This part rides up and down on a lead-screw nut and pushes a lever through two links. Taking the nut's axis as datum, the nut has a 16 mm barrel and, below, a 32 mm flange with four M3 threads on a 25 mm circle. A rubber buffer, 28 mm across, rests on the part's top round the barrel. A guide-rod bush, 12 mm outside and 16 mm long, sits 27 mm to the left. An upright wall stands 42 mm to the left.

The links turn on two 6 mm pins, pressed in 7 mm deep from faces 22 mm in front of and behind the axis. Two switch rollers, 3.2 mm from the wall, must be pushed to 10 mm behind centre as the part passes. It lifts 226 N, or 510 N in a stall under the controller's current limit. Should that limit fail, a stall gives 835 N until a fuse trips, while the screw tries to turn the part with up to 2.6 N m. The yearly number is 25.

Nut, rod and link pins must keep their places relative to each other, so I mill one aluminium block and cut both vertical bores in one set-up. It is 16 mm thick, the length of the rod bush.

The body is 32 × 44 mm, which puts the pin faces 22 mm from the axis. The pins lie on the nut's own centre line, so equal link forces do not tip the nut. In the worst stall each pin presses 418 N on 6 × 7 mm, about 10 MPa on average and more at the hole's mouth. The rod holds the 2.6 N m with about 95 N.

Toward the wall the block narrows to a 20 mm wide nose that stops 1.5 mm short of it. The nose's flank works the rollers, and 2.5 mm chamfers at top and bottom lift them gently. The screws' heads are sunk, so the top stays clear.

The part in FreeCAD (millimetres):

```python
"""Carrier. Rides on the nut; the ramps of its nose work the limit switches."""

import math
import FreeCAD as App
import Part
from FreeCAD import Vector


def sin(degrees):
    return math.sin(math.radians(degrees))


def cos(degrees):
    return math.cos(math.radians(degrees))


CLEAR = {3: 3.4, 4: 4.5, 5: 5.5}  # clearance holes
SINK = 2.24  # diameter of an ISO 10642 head, in thread diameters
LEAD_IN = 0.5
TOWER_X = 57
ROCKER_W = 44
FORK_GAP = 30
SHEET_T = 3
UPRIGHT_X = 12
WEB = UPRIGHT_X + SHEET_T - TOWER_X  # the web's face, from the screw's axis
ROD_X = -27
ROD_BUSH = (8, 12, 16)
NUT_BARREL = 16
NUT_PCD = 25
CARRIER_T, CARRIER_L, CARRIER_NOSE_W, CARRIER_R, CAM_RAMP = 16, 32, 20, 6, 2.5
CARRIER_NOSE = WEB + 1.5
LINK_PIN_D = 6
LINK_PIN_SEAT = (ROCKER_W - FORK_GAP) / 2

UP, DOWN = Vector(0, 0, 1), Vector(0, 0, -1)


def sunk_hole(r, sink_r, depth, origin, direction):
    """A bore with a 90 degree countersink at its origin."""
    bore = Part.makeCylinder(r, depth, origin, direction)
    return bore.fuse(Part.makeCone(sink_r, r, sink_r - r, origin, direction))


def countersunk(d, depth, origin, direction):
    """A clearance hole with a seat for an ISO 10642 head."""
    return sunk_hole(CLEAR[d] / 2, SINK * d / 2, depth, origin, direction)


def seat(d, depth, origin, direction):
    """A bore with a lead-in."""
    return sunk_hole(d / 2, d / 2 + LEAD_IN, depth, origin, direction)


def mouth(d, origin, direction):
    """The lead-in at the far end of a bore."""
    return Part.makeCone(d / 2 + LEAD_IN, d / 2, LEAD_IN, origin, direction)


def upright_edges(shape):
    return [e for e in shape.Edges
            if abs(e.BoundBox.ZLength - CARRIER_T) < 0.01 and abs(e.Length - CARRIER_T) < 0.01]


body = Part.makeBox(CARRIER_L, ROCKER_W, CARRIER_T,
                    Vector(-CARRIER_L / 2, -ROCKER_W / 2, -CARRIER_T / 2))
body = body.makeFillet(CARRIER_R, upright_edges(body))
nose = Part.makeBox(-CARRIER_NOSE, CARRIER_NOSE_W, CARRIER_T,
                    Vector(CARRIER_NOSE, -CARRIER_NOSE_W / 2, -CARRIER_T / 2))
carrier = body.fuse(nose).removeSplitter()
carrier = carrier.makeFillet(CARRIER_R - 1, [
    e for e in upright_edges(carrier)
    if abs(e.CenterOfMass.x + CARRIER_L / 2) < 0.01
    and abs(e.CenterOfMass.y) < CARRIER_NOSE_W / 2 + 0.01])
carrier = carrier.makeChamfer(CAM_RAMP, [
    e for e in carrier.Edges if abs(abs(e.CenterOfMass.z) - CARRIER_T / 2) < 0.01])

NUT_SCREWS = [(NUT_PCD / 2 * cos(a), NUT_PCD / 2 * sin(a)) for a in range(45, 360, 90)]
NUT_PILOT = NUT_BARREL + 0.2

holes = [Part.makeCylinder(NUT_PILOT / 2, CARRIER_T, Vector(0, 0, CARRIER_T / 2), DOWN)]
for x, y in NUT_SCREWS:
    holes.append(countersunk(3, CARRIER_T, Vector(x, y, CARRIER_T / 2), DOWN))
holes.append(seat(ROD_BUSH[1], CARRIER_T, Vector(ROD_X, 0, CARRIER_T / 2), DOWN))
holes.append(mouth(NUT_PILOT, Vector(0, 0, -CARRIER_T / 2), UP))
for k in (-1, 1):
    holes.append(seat(LINK_PIN_D, LINK_PIN_SEAT + 1, Vector(0, k * ROCKER_W / 2, 0), Vector(0, -k, 0)))
for hole in holes:
    carrier = carrier.cut(hole)

result = carrier
Part.show(result)
```
